Rubber-like buffers stop a carriage at the motor end of its stroke, but they must stand well forward of the bearing housing that backs them. Design the spacer between the two.

Each buffer is 14 mm across and 12 long, can be squeezed by at most 6.5 mm, and is held by an M3 x 8 screw through a 2.5 mm floor. The housing is aluminium, with an M4 thread 9.5 mm deep for each spacer. A bearing cap stands 4.5 mm proud of the housing's face. The carriage's nut, with its screw heads, stands 12.75 mm ahead of the face that meets the buffers. Nut and cap must never touch.

On the narrower module the nearest wall is about 8.2 mm from the spacer's axis. A crash puts 3.4 kN on each. There are four to a stage, so 1,200 a year.

Length follows from the worst squeeze. Nut and cap together need 12.75 + 4.5 = 17.25 mm. A flattened buffer leaves 5.5, so the post must give at least 11.75. I make it 12.

It is turned from 14 mm hexagon bar in C45, so the fitter can tighten it with a spanner and the whole buffer has metal behind it. The bar's corners reach 8.1 mm from the axis and would all but scrape the wall. Turned down to 15 mm across, they clear it by 0.7.

The M4 stud is part of the post, 8 mm long. A 1.3 mm relief at its root lets the shoulder seat flat. The shoulder then takes the blow, not the thread: 3,400 N on about 148 mm² is 23 MPa, which aluminium bears. The other end is tapped M3, 6.5 mm deep, for the buffer's screw. The post is blackened.

CAD program (FreeCAD, mm):

```python
"""Stop post."""

import math
import FreeCAD as App
import Part
from FreeCAD import Vector

PITCH = {3: 0.5, 4: 0.7, 5: 0.8, 6: 1}
DRILL_POINT = 140
LEAD_IN, EDGE_BREAK = 0.5, 0.3
BUMPER_FLOOR = 2.5
BUMPER_SCREW = (3, 8)
POST_AF, POST_D, POST_L, POST_STUD = 14, 15, 12, (4, 8)  # posts at the motor end keep the nut's screws off the bearing cap
POST_RELIEF_D, POST_RELIEF_W = 3, 1.3


def tap_depth(screw, grip):
    """The thread runs a pitch and a half past the screw's tip, to the next half millimetre."""
    d, length = screw
    return math.ceil(2 * (length - grip + 1.5 * PITCH[d])) / 2


def drill_depth(d, thread):
    return thread + 2 * PITCH[d]


def point_length(d):
    return d / 2 / math.tan(math.radians(DRILL_POINT / 2))


def tapped_hole(top, d, depth):
    """Cutter for a tapped hole going down from height top on the Z axis."""
    drill_d = d - PITCH[d]
    drill_bottom = top - drill_depth(d, depth)
    point = point_length(drill_d)
    drill = Part.makeCylinder(drill_d / 2, top - drill_bottom, Vector(0, 0, drill_bottom))
    tip = Part.makeCone(0, drill_d / 2, point, Vector(0, 0, drill_bottom - point))
    thread = Part.makeCylinder(d / 2, depth, Vector(0, 0, top - depth))
    return drill.multiFuse([tip, thread])


d, length = POST_STUD

post = Part.makeCylinder(POST_D / 2, POST_L)
post = post.makeChamfer(EDGE_BREAK, [e for e in post.Edges if isinstance(e.Curve, Part.Circle)])
# the seam lies on a flat, where the hexagon cuts it away
post.rotate(Vector(0, 0, 0), Vector(0, 0, 1), 30)

corner_r = POST_AF / 2 / math.cos(math.radians(30))
corners = [
    Vector(corner_r * math.cos(math.radians(60 * i)), corner_r * math.sin(math.radians(60 * i)), 0)
    for i in range(6)
]
hexagon = Part.Face(Part.makePolygon(corners + corners[:1]))
post = post.common(hexagon.extrude(Vector(0, 0, POST_L)))

relief = Part.makeCylinder(POST_RELIEF_D / 2, POST_RELIEF_W, Vector(0, 0, -POST_RELIEF_W))
stud = Part.makeCylinder(d / 2, length - POST_RELIEF_W, Vector(0, 0, -length))
stud = stud.makeChamfer(LEAD_IN, [e for e in stud.Edges if abs(e.CenterOfMass.z + length) < 1e-4])
post = post.multiFuse([relief, stud]).removeSplitter()

post = post.cut(tapped_hole(POST_L, BUMPER_SCREW[0], tap_depth(BUMPER_SCREW, BUMPER_FLOOR)))

result = post
Part.show(result)
```
